Design a welding robot's forearm, 300 a year. Datum: x along the roll axis from the elbow axis, y left, z up; mm.

Roll reducer: output face x=134, 96 across, six M6 on 78, 6 mm dowel midway between two at z=39. Wrist leads arrive in a 22 tube.

Wrist axis: x=660, along y. The wrist is 70 wide; its 124 collar, 62 ahead, swings ±120 degrees. Right: reducer, body 62, flange 79 seated at y=-48, eight M4 on 71. Left: bearing retainer, spigot 61, seated at y=54, four M4 on 70.

Two motors, 60 square, 100 long, lie across: right at (250.3,57.6), left at (330.3,50.7) in x,z. Plates at y=∓54, M4 at (-42,±11) and (40,0) from the motor axis, slide 2 each way. Belt idler: left, (469.2,33.6), three M4 on 55, one toward +x.

Belts need covers. Peak torque: roll 140 N m, pitch 56. Head: 6 kg.

This piece hangs far out on the arm, so it must be light, and it has to house two motors, their leads and belts on both sides. A cored sand casting in A356, aged to T6, gives that hollow shape without dies, which 300 a year wouldn't repay.

The front is a fork, 156 mm over its faces, with a 94 mm slot. Round the wrist axis, bosses come in to 76 mm and leave the 70 mm wrist 3 mm on each side. Reliefs are cored where the collar swings.

The motors go in through windows in 7 mm floors at y = ±54, which also carry the threads. Belts run outside these floors, and pockets there take the plates, the idler and its belt from the left motor. The pockets' rims at y = ±78 are milled flat for covers. The two belts to the wrist lie mostly beyond the rims, at 76 to 85 mm from the middle, and their pulleys reach 87.5 mm, so the covers must be dished by more than 9.5 mm.

At the root, 16 mm of metal remains under the 3 mm centring recess, enough thread for the M6 screws. They share 140 / (6 × 0.039) = 0.6 kN each, carried by friction; the dowel fixes the angle.

The model, in CadQuery:

```python
"""Forearm."""

import math
import cadquery as cq

FORE_L = 660
STOCK = 3
DRAFT = 1
LEAD_IN = 0.5
PITCH = {3: 0.5, 4: 0.7, 5: 0.8, 6: 1, 8: 1.25, 10: 1.5, 12: 1.75, 16: 2}
CLEARANCE = {3: 3.4, 4: 4.5, 5: 5.5, 6: 6.6, 8: 9, 10: 11, 12: 13.5, 16: 17.5}
WAYS = {"+X": (1, 0, 0), "-X": (-1, 0, 0), "+Y": (0, 1, 0), "-Y": (0, -1, 0), "+Z": (0, 0, 1), "-Z": (0, 0, -1)}
HERE = cq.Location()


def pos(x=0, y=0, z=0):
    return cq.Location(cq.Vector(x, y, z))


def on(way, x=0, y=0, z=0):
    """A place whose own z points that way."""
    return cq.Location(cq.Plane((x, y, z), (0, 0, 1) if way[1] == "X" else (1, 0, 0), WAYS[way]))


def polar(r, angle):
    return r * math.cos(math.radians(angle)), r * math.sin(math.radians(angle))


def ring(pcd, count, start=0, at=HERE):
    return [at * pos(*polar(pcd / 2, start + 360 * k / count)) for k in range(count)]


class Bolts:
    """Screws of one size: each seat is the face under a head, and grip is what lies between it and the thread."""

    def __init__(self, size, length, grip, seats):
        self.size, self.length, self.grip, self.seats = size, length, grip, seats

    def at(self, *frames):
        return Bolts(self.size, self.length, self.grip, [frame * seat for frame in frames for seat in self.seats])


# Reducers: output face on z = 0, input toward +z
RV4_OUT_D = 96
RV4_OUT_BOLTS = Bolts(6, 60, 50, ring(78, 6, 30, pos(0, 0, 50)))
RV4_DOWEL = pos(39, 0)
WAVE5_BODY_D = 62
WAVE5_FLANGE_D = 79
WAVE5_FLANGE_Z = 13
WAVE5_CASE_BOLTS = Bolts(4, 20, 13, ring(71, 8, 22.5, pos(0, 0, 26)))
DOWEL_L = 16
RECESS = 3
DOWEL_HOLE = 5.98
MARK_D = 3
SEAM_X = 130
J4_BARREL_D = 196
BELT_PITCH = 5
SMALL = 20
LARGE = 25
BELT_TEETH = {"J4": 74, "J5": 188, "J6 motor": 76, "J6 wrist": 100}


def pitch_r(teeth):
    return teeth * BELT_PITCH / (2 * math.pi)


def centres(belt, z1, z2):
    """Distance between two pulleys at which that belt is taut."""
    b = BELT_TEETH[belt] * BELT_PITCH - math.pi * (pitch_r(z1) + pitch_r(z2))
    return (b + math.sqrt(b * b - 8 * (pitch_r(z1) - pitch_r(z2)) ** 2)) / 4


PLATE_T, PLATE_TRAVEL, PLATE_SLOTS = 4, 2, [(-42, -11), (-42, 11), (40, 0)]  # each screw stands between its belt's strands or clear behind them
PLATE = [(-51, -31, 8), (30, -33, 6), (50, -8, 8), (50, 8, 8), (30, 33, 6), (-51, 31, 8)]
PLATE_ROOM = [(x + math.copysign(PLATE_TRAVEL, x), y, r) for x, y, r in PLATE]
PLATE_BOLTS = Bolts(4, 12, PLATE_T, [on("-Z", x, y, -PLATE_T) for x, y in PLATE_SLOTS])
MOTOR_WINDOW = [(-34, -34, 6), (34, -34, 6), (34, 42, 6), (-34, 42, 6)]
FORK = [(184, -42, 14), (290, -42, 200), (456, -11, 300), (610, -57, 90), (684, -53, 22), (708, -18, 22), (708, 24, 12), (680, 57, 22), (262, 110, 300), (184, 108, 14)]
FORK_Y = 78
FORK_RIM = 11
SLOT_Y = 47
SLOT_X = 395
FLOOR_Y = 54
SHELF_X = 548
SHELF_Y = 68
BOSS_Y = 38
FORK_SLOT = [(SLOT_X, -SLOT_Y, SLOT_Y), (790, -SLOT_Y, 0), (790, SLOT_Y, 0), (SLOT_X, SLOT_Y, SLOT_Y)]
FORK_SCREWS = [(191, 34), (261, 102), (393, 86.5), (534, 68.5), (688, 37), (690, -32), (612, -48.5), (500, -17), (370, -20), (250, -35)]
FORK_BOLTS = [Bolts(4, 16, 7, [on(way, x, s * (FORK_Y + 7), z) for x, z in FORK_SCREWS]) for way, s in (("-Y", -1), ("+Y", 1))]
ROOT_X, ROOT_T = SEAM_X + 1, 19
FORE_ROOT = on("-X", SEAM_X + 4)
GUARD_D = 22
RING_D = 29.4
RING_T = 1.2
FORE_CLIP = on("-Y", 315, -SLOT_Y, -10)
FORE_CLIP_BOLT = Bolts(4, 16, FLOOR_Y + 2 - SLOT_Y, [pos(0, 0, FLOOR_Y + 2 - SLOT_Y)])
J5_AT = cq.Vector(FORE_L, 0) + cq.Vector(*polar(centres("J5", LARGE, SMALL), 172))
IDLER_AT = cq.Vector(FORE_L, 0) + cq.Vector(*polar(centres("J6 wrist", LARGE, SMALL), 170))
J6_AT = IDLER_AT + cq.Vector(*polar(centres("J6 motor", SMALL, SMALL), 173))
J5_MOTOR = on("+Y", J5_AT.x, -FLOOR_Y, J5_AT.y)
J6_PLATE = on("-Y", J6_AT.x, FLOOR_Y, J6_AT.y)
J6_MOTOR = J6_PLATE * cq.Location((0, 0, 0), (0, 0, 1), 180)
IDLER = on("+Y", IDLER_AT.x, FLOOR_Y, IDLER_AT.y)
IDLER_BOLTS = Bolts(4, 10, PLATE_T, ring(55, 3, 0, pos(0, 0, PLATE_T)))  # outside the pulley's flange over the whole travel
IDLER_D = 67
CHANNEL, CHANNEL_D = on("+X", SLOT_X + 5.5, 0, 4), 40
WRIST_Y = 35
COLLAR_D = 124
COLLAR_X = (62, 90)
J5_REDUCER = on("-Y", 0, -WRIST_Y)
RETAINER_D = 61
RETAINER_BOLTS = Bolts(4, 12, 6, ring(70, 4, 45, pos(0, 0, FLOOR_Y + 6)))
ZERO_BOLTS = Bolts(3, 6, 1.5, [pos(u, 0, 1.5) for u in (-8, 8)])


def on_draft(a, b, y, along=0.5):
    """A place on the wall from corner a to corner b of an outline that is drafted from y = 0; its x runs along the wall."""
    run = cq.Vector(b[0] - a[0], 0, b[1] - a[1])
    out, slope = cq.Vector(run.z, 0, -run.x).normalized(), math.tan(math.radians(DRAFT))
    origin = cq.Vector(a[0], y, a[1]) + run * along - out * (abs(y) * slope)
    return cq.Location(cq.Plane(origin, run, out + cq.Vector(0, math.copysign(slope, y), 0)))


J5_MARKS = [on_draft(*FORK[6:8], -55), on_draft(*FORK[5:7], -66, 0.55)]
ROOT_DOT = on("-Y", ROOT_X + 8, 1 - J4_BARREL_D / 2)


def placed(tool, at):
    """The tool at one place or at each of a list of places."""
    places = at if isinstance(at, list) else [at]
    return cq.Workplane().newObject([tool.val().moved(place) for place in places])


def disc(d, z0, z1, at=HERE):
    return placed(cq.Workplane("XY", origin=(0, 0, z0)).circle(d / 2).extrude(z1 - z0), at)


def spin(points, at=HERE):
    """Revolves a closed profile of (diameter, z)."""
    profile = cq.Workplane("XZ").polyline([(d / 2, z) for d, z in points]).close()
    return placed(profile.revolve(360, (0, 0, 0), (0, 1, 0)), at)


def seat(at, *steps, above=0):
    """A stepped bore into the face at; each step is (diameter, depth) and has its lead-in."""
    points, top = [(0, above)] + [(steps[0][0] + 2 * LEAD_IN, above)] * bool(above), 0
    for d, depth in steps:
        points += [(d + 2 * LEAD_IN, -top), (d, -top - LEAD_IN), (d, -depth)]
        top = depth
    return spin(points + [(0, -top)], at)


def outline(corners, inset=0):
    """A wire through corners (x, y, radius), drawn inset from them."""
    points = [cq.Vector(x, y, 0) for x, y, _ in corners]
    if sum(p.cross(q).z for p, q in zip(points, points[1:] + points[:1])) < 0:
        points, corners = points[::-1], corners[::-1]
    arcs = []
    for before, p, after, (_, _, r) in zip(points[-1:] + points, points, points[1:] + points[:1], corners):
        a, b = (p - before).normalized(), (after - p).normalized()
        turn = math.atan2(a.cross(b).z, a.dot(b))
        p = p + cq.Vector(-a.y - b.y, a.x + b.x, 0) * (inset / (1 + a.dot(b)))
        r = max(r - math.copysign(1, turn) * inset, 4) if inset else r
        reach = r * math.tan(abs(turn) / 2)
        arcs.append((p - a * reach, p + b * reach, a))
    edges = []
    for (start, end, way), (onward, _, _) in zip(arcs, arcs[1:] + arcs[:1]):
        if (end - start).Length > 1e-6:
            edges.append(cq.Edge.makeTangentArc(start, way, end))
        if (onward - end).Length > 1e-6:
            edges.append(cq.Edge.makeLine(end, onward))
    return cq.Wire.assembleEdges(edges)


def prism(corners, z0, z1, at=HERE, draft=0, inset=0):
    """Extrudes corners from z0 to z1, narrowing by draft."""
    solid = cq.Workplane(obj=outline(corners, inset)).toPending().extrude(z1 - z0, taper=draft)
    return placed(solid.translate((0, 0, z0)), at)


def slab(corners, y0, y1, **words):
    """The same for an outline in x and z, from y0 to y1."""
    return prism(corners, -y0, -y1, at=on("-Y"), **words)


def wedge(x0, x1, reach=400):
    """Trims the piece to x0 and x1, with draft toward both ends of y."""
    drop = reach * math.tan(math.radians(DRAFT))
    corners = [(x0, 0), (x0 + drop, -reach), (x1 - drop, -reach), (x1, 0), (x1 - drop, reach), (x0 + drop, reach)]
    return cq.Workplane("XY", origin=(0, 0, -2 * reach)).polyline(corners).close().extrude(4 * reach)


def clear(bolts):
    """Clearance holes."""
    return disc(CLEARANCE[bolts.size], -bolts.grip, 0, bolts.seats)


def tap(bolts, through=0):
    """Tapped holes, blind or through a wall of that thickness."""
    top, pitch = -bolts.grip, PITCH[bolts.size]
    if through:
        return disc(bolts.size, top - through, top + 0.5, bolts.seats)
    core, end = bolts.size - pitch, -bolts.length - 1.6 * pitch
    floor = end - 1.6 * pitch
    return spin([(0, top), (bolts.size, top), (bolts.size, end), (core, end), (core, floor), (0, floor - 0.3 * core)], bolts.seats)


def drilled(d, depth, at):
    return spin([(0, 0), (d, 0), (d, -depth), (0, -depth - 0.3 * d)], at)


def forearm_shell():
    # one half of the fork, with the rims of its slot rounded
    rims = cq.selectors.BoxSelector((SLOT_X - 2, -SLOT_Y - 1, -130), (800, SLOT_Y + 1, 160), boundingbox=True)
    half = slab(FORK, 0, -FORK_Y - STOCK, draft=DRAFT).cut(prism(FORK_SLOT, -130, 160))
    half = half.edges(rims).edges("not |Z").fillet(6)
    shell = half.union(half.mirror("XZ"))

    boss = [(0, BOSS_Y), (96, BOSS_Y), (100, BOSS_Y + 2), (102, SLOT_Y + 1), (0, SLOT_Y + 1)]
    root = [(0, ROOT_X - 10), (J4_BARREL_D - 2, ROOT_X - 10), (J4_BARREL_D - 2, ROOT_X + ROOT_T), (176, 160), (124, 200), (60, 250), (0, 250)]
    shell = (
        shell.union(spin(boss, [on("-Y", FORE_L), on("+Y", FORE_L)]))
        .union(spin(root, on("+X")))
        .intersect(wedge(ROOT_X - 4, 800))
    )

    shelf = [(SHELF_X, -150, 0), (800, -150, 0), (800, 150, 0), (SHELF_X, 150, 0)]
    pocket = slab(FORK, FORK_Y + STOCK + 1, FLOOR_Y + 2, inset=FORK_RIM + 1, draft=1.5)
    pocket = pocket.cut(slab(shelf, 50, SHELF_Y, draft=25))
    return shell.cut(pocket).cut(pocket.mirror("XZ"))


def forearm_cores():
    wrist = pos(FORE_L)
    first, last = (wrist * cq.Location((0, 0, 0), (0, 1, 0), angle) for angle in (-121, 121))

    # the wrist's collar swings through these toward both ends of J5
    collar = [(0, COLLAR_X[0] - 6), (COLLAR_D - 20, COLLAR_X[0] - 6), (COLLAR_D + 4, COLLAR_X[0] + 3), (COLLAR_D + 4, 135), (0, 135)]
    section = [(x, s * (d / 2 + 0.2)) for s in (-1, 1) for d, x in collar[1:-1][::s]]
    swing = cq.Workplane("XY").polyline(section).close().revolve(242, (0, 0, 0), (0, 1, 0))
    reliefs = placed(swing, first).union(spin(collar, [first * on("+X"), last * on("+X")]))

    motors = [J5_MOTOR, J6_MOTOR]
    hollow = [(0, 100), (GUARD_D - 8, 100), (GUARD_D - 4, 104), (GUARD_D - 4, ROOT_X + ROOT_T), (156, ROOT_X + ROOT_T + 2), (156, 160), (106, 197), (44, 244), (0, 244)]
    room = (
        slab(FORK, -SLOT_Y, SLOT_Y, inset=7)
        .intersect(cq.Workplane().box(308, 200, 300, centered=False).translate((100, -100, -100)))
        .cut(disc(2 * SLOT_Y + 14, -100, 200, pos(SLOT_X + SLOT_Y)))
        .union(spin(hollow, on("+X")))
        .union(prism(MOTOR_WINDOW, 9, -40, motors, draft=DRAFT))
        # room for the encoder's cap
        .union(spin([(0, -1), (66, -1), (58, 3), (0, 3)], [motor * pos(0, 0, FLOOR_Y + SLOT_Y) for motor in motors]))
        .union(disc(CHANNEL_D, -20, 20, CHANNEL))
    )

    bore = spin([(0, -100), (52, -100), (55, -60), (55, 60), (52, 100), (0, 100)], on("+Y", FORE_L))
    return reliefs, room, bore


fore = forearm_shell()
for core in forearm_cores():
    fore = fore.cut(core)

# machined sides of the fork
side = cq.Workplane().box(800 - FORK[0][0] + 2, 90 - FORK_Y, 250, centered=False).translate((FORK[0][0] - 2, FORK_Y, -100))
fore = fore.cut(disc(J4_BARREL_D, RECESS, 12, FORE_ROOT)).cut(side).cut(side.mirror("XZ"))

# the face, centring recess and dowel hole that are bolted to the reducer's output
fore = (
    fore.cut(seat(FORE_ROOT * pos(0, 0, RECESS), (RV4_OUT_D, RECESS)))
    .cut(drilled(DOWEL_HOLE, DOWEL_L / 2 + 1, FORE_ROOT * RV4_DOWEL))
    .cut(disc(RING_D + 2.4, -RING_T - 0.1, 0, FORE_ROOT))
    .cut(seat(FORE_ROOT * pos(0, 0, -RING_T - 0.1), (GUARD_D - 0.08, 18.4)))
    .cut(clear(FORE_CLIP_BOLT.at(FORE_CLIP)))
    .cut(drilled(MARK_D, 1.5, ROOT_DOT))
    .cut(disc(MARK_D, 0, 1, ROOT_DOT))
    .cut(tap(RV4_OUT_BOLTS.at(FORE_ROOT), through=18))
)

for plate in (J5_MOTOR, J6_PLATE):
    fore = fore.cut(prism(PLATE_ROOM, -3, 0, plate, inset=-0.5))
    fore = fore.cut(tap(PLATE_BOLTS.at(plate), through=FLOOR_Y - SLOT_Y))
fore = fore.cut(disc(IDLER_D + 2 * PLATE_TRAVEL, 0, 3, IDLER))
fore = fore.cut(tap(IDLER_BOLTS.at(IDLER), through=FLOOR_Y - SLOT_Y))

fore = (
    fore.cut(seat(on("-Y", FORE_L, -SHELF_Y), (WAVE5_FLANGE_D, SHELF_Y - WRIST_Y - WAVE5_FLANGE_Z), (WAVE5_BODY_D + 1, SHELF_Y - WRIST_Y), above=10))
    .cut(tap(WAVE5_CASE_BOLTS.at(pos(FORE_L) * J5_REDUCER), through=10))
    .cut(seat(on("+Y", FORE_L, SHELF_Y), (79, SHELF_Y - FLOOR_Y), (RETAINER_D, SHELF_Y - WRIST_Y), above=10))
    .cut(tap(RETAINER_BOLTS.at(on("+Y", FORE_L))))
)
for bolts in (*FORK_BOLTS, ZERO_BOLTS.at(*J5_MARKS)):
    fore = fore.cut(tap(bolts))

result = fore
```
